A runner on a treadmill wears a cord clipped to the waistband. At its other end is this key, which lies in a round socket on the console; when it leaves, the belt stops. The socket is 31 mm across at its flat floor and 3 mm deep. A steel washer lies 1.4 mm under the middle of that floor. The key carries a magnet, 12 mm across and 3 thick, which holds it there with about 5 N and works a switch below. The cord is 2 mm thick and has to be knotted on. A pull from any direction must free the key at about the same force, and the user must be able to find and lift it at a glance. 50,000 a year.

Only the magnet may hold the key, so the socket must never grip it. The base is a disc 28 mm across with 1.5 mm of play all round and tapered sides.

The cord leaves at the top of the grip, 14 mm above the floor, and the disc's radius is also 14 mm. A sideways pull therefore tips the key about its rim with the same 5 N that a straight pull needs.

The magnet is glued into a seat 3 mm deep, flush with the underside and as near to the washer as it can be. A 5 mm bore above it hides the knot, and the cord passes out through a 2.5 mm hole. The magnet closes the bore, so the cord goes in first.

A flat grip, 20 mm wide and 3.2 thick, gives finger and thumb a hold. A groove under the disc keeps the walls even. It is moulded in tough PA6, in red so that it is seen.

CAD program (CadQuery, mm):

```python
"""Safety key. The cord is knotted inside the grip and leaves at its top, so a pull from any side tips the key out."""

import cadquery as cq

SOCKET_D = 31
KEY_GRIP = 14


def peg(d, z0, z1, draft=1):
    """A boss or core pin that is d across at z0 and narrows toward z1."""
    return cq.Workplane("XY", origin=(0, 0, z0)).circle(d / 2).extrude(z1 - z0, taper=draft)


grip = (
    cq.Workplane("XY", origin=(0, 0, 5))
    .placeSketch(cq.Sketch().rect(3.2, 20).vertices().fillet(1))
    .extrude(KEY_GRIP - 5, taper=3)
)
groove = (
    cq.Workplane("XZ")
    .polyline([(8, 0), (12, 0), (11.8, 3), (8.2, 3)])
    .close()
    .revolve(360, (0, 0, 0), (0, 1, 0))
)

key = (
    peg(SOCKET_D - 3, 0, 5, 3)
    .union(grip)
    .union(peg(8, 5, KEY_GRIP, 3))
    .cut(cq.Workplane("XY").circle(12.1 / 2).extrude(3))
    .cut(groove)
    .cut(peg(5, 3, KEY_GRIP - 2, 3))
    .cut(cq.Workplane("XY").circle(1.25).extrude(KEY_GRIP))
)

result = key
```
